At the front of a robot a toothed belt turns the steering. It should be on show, but shielded from hands that come from above or from the front. x is forward of the rear axle, heights are above the ground.

- Fixing: the outer faces of two rails, 360 mm apart, which end at x 660. Slots for M6 nuts at height 482.5.
- Steering axis at x 722. The pulley's rim is 59 mm from it; the belt runs between heights 508 and 524. An encoder on the axis reaches 570. The belt comes from a small pulley on the motor, at x 564 and 125 mm right of the centre line, whose rim has a radius of 21 mm.
- An emergency button, 45 mm right of the centre line at x 499, top at 550, must be free from above.
- The front tyre turns below height 410.
- Removable with a hand tool. One a year.

Seeing the belt asks for a clear sheet, and one cover a year rules out a mould. It is 2 mm cast acrylic, cut by laser, annealed and bent hot over a form.

The top lies at 580 mm, 8 mm clear of the encoder. It begins only at x 545, and the side rolls (70 mm radius) slant back from there to x 452 at the rails, so the button stays open while the walls get a long foot.

In front a visor 216 mm wide curves down through 66 degrees at 100 mm radius, then ends in a 12 mm flat lip at about height 510. That covers the belt's front almost to its lower edge. From below, and from both sides ahead of the rails, the belt can still be reached, which I accept for a cover bent from one sheet.

At the small pulley the cover alone misses its task. Belt and pulley reach 146 mm to the right, 38 mm beyond the visor's edge, so a hand from the front gets to them between visor and right rail, and can be drawn in. A hand from behind gets there too, under the top's open rear edge beside the emergency button, and so does one from above, as the roll's rear edge lies level with the pulley's rear rim, at about x 544. So I ask the steering's designer for a second guard, for which there is room under this cover: a clear box over the small pulley, from x 530 to 645 and from 85 to 155 mm right of the centre line, standing on the plate and rails below it, with a foot held by two M6 screws in the right rail's top slot, its top at height 532 and no openings but two slots for the belt, 8 mm wide and open at the foot, so that the box lifts off over the endless belt. Until it is fitted, the steering's motor must stay off. Left of this guard the belt can still be reached from behind, under the top.

Six 8 mm holes for M6 screws leave the acrylic room to expand.

Acrylic cracks from sharp inside corners. The two where the visor leaves the top at x 700 therefore have a radius of 3 mm. The rolls' ends are cut in a bow, which leaves the top's rear edge at x 545 and meets the walls' front edges at x 660 without a corner; a straight slant would turn sharply there, by 40 and 20 degrees.

CAD program (CadQuery, mm):

```python
"""Nose cover. x counts from the rear axle; z = 0 is the outer face of the top, 580 mm above the ground."""

import math
import cadquery as cq

FLOOR = 3.04
CLEAR = 2  # acrylic
PROFILE = 35
HALF = 180
CLEARANCE = 140
POST = 287
MID = PROFILE / 2
Z_FLOOR = CLEARANCE + FLOOR
Z_SILL = Z_FLOOR + PROFILE
Z_DECK = Z_SILL + POST
Z_TOP_SLOT = Z_DECK + MID
NOSE_TOP_Z, NOSE_R, NOSE_TOP, NOSE_FOOT, NOSE_SCREWS = 580, 70, (545, 700), (452, 660), (464, 517, 645)
VISOR_AT, VISOR_HALF, VISOR_R, VISOR_ANGLE, VISOR_LIP = 708, 108, 100, 66, 12
Z_COVER_EDGE, COVER_HOLE = 470, 8
CORNER_R = 3  # acrylic cracks from a sharp inside corner


def polar(radius, angle):
    return radius * math.cos(math.radians(angle)), radius * math.sin(math.radians(angle))


def roll_end(radius, at_top, at_foot, beyond):
    """What is trimmed off the end of a cover's left roll, square to the sheet all along."""
    sections = []
    for k in range(-1, 8):
        t = k / 6
        x = at_top + (at_foot - at_top) * (t * t if beyond < at_top else t * (2 - t))  # a bow, which leaves no inside corner at top or wall
        y_in, z_in = polar(radius - 3 * CLEAR, 90 - 15 * k)
        y_out, z_out = polar(radius + 2 * CLEAR, 90 - 15 * k)
        corners = [(x, y_in, z_in), (beyond, y_in, z_in), (beyond, y_out, z_out), (x, y_out, z_out)]
        sections.append(cq.Wire.makePolygon([cq.Vector(*p) for p in corners], close=True))
    return cq.Workplane(obj=cq.Solid.makeLoft(sections)).translate((0, HALF + CLEAR - radius, -radius))


def cover_side(radius, top, foot, edge, screws):
    """A cover's left side: a quarter roll from the top at z = 0, and the wall that is screwed to the rail."""
    flat = HALF + CLEAR - radius
    side = (
        cq.Workplane("XZ", origin=(0, flat, 0))
        .moveTo(foot[0], -CLEAR)
        .rect(max(top[1], foot[1]) - foot[0], CLEAR, centered=False)
        .revolve(90, (0, -radius, 0), (-1, -radius, 0))
    )
    for at_top, at_foot, beyond in zip(top, foot, (foot[0] - 40, top[1] + 40)):
        if at_top != at_foot:
            side = side.cut(roll_end(radius, at_top, at_foot, beyond))
    sketch = (
        cq.Sketch()
        .polygon([(foot[0], -radius), *edge, (foot[1], -radius), (foot[0], -radius)])
        .vertices("<Y")
        .fillet(4)
        .reset()
        .push(screws)
        .circle(COVER_HOLE / 2, mode="s")
    )
    wall = cq.Workplane("XZ", origin=(0, HALF + CLEAR, 0)).placeSketch(sketch).extrude(CLEAR)
    return side.union(wall)


side = cover_side(NOSE_R, NOSE_TOP, NOSE_FOOT, [(x, Z_COVER_EDGE - NOSE_TOP_Z) for x in NOSE_FOOT], [(x, Z_TOP_SLOT - NOSE_TOP_Z) for x in NOSE_SCREWS])
flat = HALF + CLEAR - NOSE_R

edge = [(NOSE_TOP[0], -flat), (NOSE_TOP[1], -flat), (NOSE_TOP[1], -VISOR_HALF), (VISOR_AT, -VISOR_HALF)]
top = (
    cq.Workplane("XY")
    .polyline(edge + [(x, -y) for x, y in edge[::-1]])
    .close()
    .extrude(-CLEAR)
    .edges("|Z")
    .edges(cq.selectors.BoxSelector((NOSE_TOP[1] - 1, -VISOR_HALF - 1, -CLEAR), (NOSE_TOP[1] + 1, VISOR_HALF + 1, 0)))
    .fillet(CORNER_R)  # where the visor leaves the top
)

visor = (
    cq.Workplane("YZ", origin=(VISOR_AT, 0, 0))
    .moveTo(-VISOR_HALF, -CLEAR)
    .rect(2 * VISOR_HALF, CLEAR, centered=False)
    .revolve(VISOR_ANGLE, (0, -VISOR_R, 0), (1, -VISOR_R, 0))
)

up, forward = polar(1, VISOR_ANGLE)
lip_plane = cq.Plane(
    origin=(VISOR_AT + VISOR_R * forward, 0, VISOR_R * up - VISOR_R),
    xDir=(up, 0, -forward),
    normal=(forward, 0, up),
)
lip_sketch = (
    cq.Sketch()
    .push([(VISOR_LIP / 2, 0)])
    .rect(VISOR_LIP, 2 * VISOR_HALF)
    .reset()
    .vertices(">X")
    .fillet(VISOR_LIP - 2)
    .reset()
)
lip = cq.Workplane(lip_plane).placeSketch(lip_sketch).extrude(-CLEAR)

result = top.union(side).union(side.mirror("XZ")).union(visor).union(lip)
```
